This gear turns the drive of a small walking toy through a right angle and passes it on. It runs on a fixed 2 mm steel pin. The motor's axis crosses the pin's axis squarely; take that crossing as the datum.

- Motor pinion: acetal, 8 teeth, module 0.5, 5.2 mm across its tips, from 3.8 to 8 mm from the pin. Its 2 mm shaft runs on to 2.5 mm from the pin's axis. Reduction 3:1.
- Next gear: acetal, 30 teeth, module 0.5, shift -0.3, on an axis 10 mm away. Its teeth lie at +5.2 to +7.6 along the pin. Reduction 3:1. Its core, 6.4 mm across, runs on past the datum.
- Housing face at +8.15. Another gear on the same pin ends at -2.75.
- Cam on a parallel shaft: it sweeps to 2.5 mm from the pin's axis, at -2.1 to +0.3, and up to +0.9 when its clutch slips.

The motor runs at 8,000 rpm with 0.7 mN m. The gears are greased once and closed in for life. Yearly need: 300,000.

Both neighbours are acetal, so I mould this gear in PA6; unlike plastics wear each other less. Crown and pinion are one piece, so nothing can slip between the stages.

A crown gear suits a motor with end play. Its 24 teeth lie between radii of 5.5 and 6.27 mm, and the motor pinion covers 3.8 to 8, so a small shift along the shaft changes nothing. The band is narrow because the tips are already down to 0.17 mm at its outer edge. The rim, of 6.35 mm radius, clears the next gear's core by nearly 0.5 mm.

The second set has 10 teeth with a shift of +0.3, which thickens their roots. It runs from +4.4 to +8 and covers the next gear's full face.

A 3.8 mm hub reaches back to -2.6, past the end of the motor's shaft and past the cam, clears each by nearly 0.6 mm, and leaves 0.15 mm to the neighbour on the pin. The bore is 2.15 mm. A notch in the rim's back takes the gate's stub, so it cannot touch anything.

The model, in CadQuery:

```python
"""Crown gear."""

import math
import cadquery as cq


def polar(centre, radius, angle):
    return centre[0] + radius * math.cos(math.radians(angle)), centre[1] + radius * math.sin(math.radians(angle))


MODULE, SHIFT, BACKLASH = 0.5, 0.3, 0.08
CROWN_TEETH = 24
PINION_TEETH = 10
GEAR_BORE = 2.15
GEAR_HUB = 3.8
GEAR_END = 8
CROWN_FACE, CROWN_Y = (5.5, 6.35), (-2.6, 1.7, 2.9, 4.4)  # radii of the teeth's inner ends and of the rim; y of the hub's end, tips, roots and back
CROWN_NOTCH = (5.85, 3.7, 2.4)  # for the stub of its gate: radius, y of the floor, width


def across(y):
    """A workplane across the axis at y; it extrudes toward -y."""
    return cq.Workplane("XZ", origin=(0, y, 0))


def gear(teeth, shift, span):
    """Involute teeth of 20 degrees, the first one toward +x."""
    pitch, angle = MODULE * teeth / 2, math.radians(20)
    base, root, tip = pitch * math.cos(angle), pitch - (1.25 - shift) * MODULE, pitch + (1 + shift - 0.12 * (shift > 0)) * MODULE

    def involute(r):
        a = math.acos(min(base / r, 1))
        return math.tan(a) - a

    def half(r):
        return math.degrees((MODULE * (math.pi / 2 + 2 * shift * math.tan(angle)) - BACKLASH) / (2 * pitch) + involute(pitch) - involute(r))

    def point(r, hand, k):
        return polar((0, 0), r, 360 * k / teeth + hand * half(r))

    start = max(base, root)
    middle = (start + tip) / 2
    profile = across(span[0]).moveTo(*point(root, -1, 0))
    for k in range(teeth):
        if root < base:
            profile = profile.lineTo(*point(start, -1, k))
        profile = (
            profile.threePointArc(point(middle, -1, k), point(tip, -1, k))
            .lineTo(*point(tip, 1, k))
            .threePointArc(point(middle, 1, k), point(start, 1, k))
        )
        if root < base:
            profile = profile.lineTo(*point(root, 1, k))
        if k < teeth - 1:
            profile = profile.lineTo(*point(root, -1, k + 1))
    return profile.close().extrude(span[0] - span[1])


hub_end, tips, roots, back = CROWN_Y
flanks = [(CROWN_FACE[0], 0.26, 0.66), (CROWN_FACE[1] - 0.08, 0.17, 1.1)]  # radius, width at the tip and at the root
crown_tooth = cq.Solid.makeLoft(
    [
        cq.Wire.makePolygon(
            [(r, tips, -tip / 2), (r, tips, tip / 2), (r, roots + 0.1, root / 2), (r, roots + 0.1, -root / 2)],
            close=True,
        )
        for r, tip, root in flanks
    ],
    True,
)

crown = across(roots).circle(CROWN_FACE[1]).extrude(roots - back)
for k in range(CROWN_TEETH):
    crown = crown.union(cq.Workplane(obj=crown_tooth.rotate((0, 0, 0), (0, 1, 0), 360 * k / CROWN_TEETH)))

hub_length = roots - hub_end
hub = across(roots).circle(GEAR_HUB / 2 + hub_length * math.tan(math.radians(0.5))).extrude(hub_length, taper=0.5)
crown = crown.union(hub).union(gear(PINION_TEETH, SHIFT, (back, GEAR_END)))

bore = across(10).circle(GEAR_BORE / 2).extrude(20)

notch_radius, notch_floor, notch_width = CROWN_NOTCH
notch_depth = back + 0.2 - notch_floor
grow = notch_depth * math.tan(math.radians(5))
notch = (
    across(back + 0.2)
    .center((notch_radius + 8) / 2, 0)
    .rect(8 - notch_radius + 2 * grow, notch_width + 2 * grow)
    .extrude(notch_depth, taper=5)
)

result = crown.cut(bore).cut(notch)
```
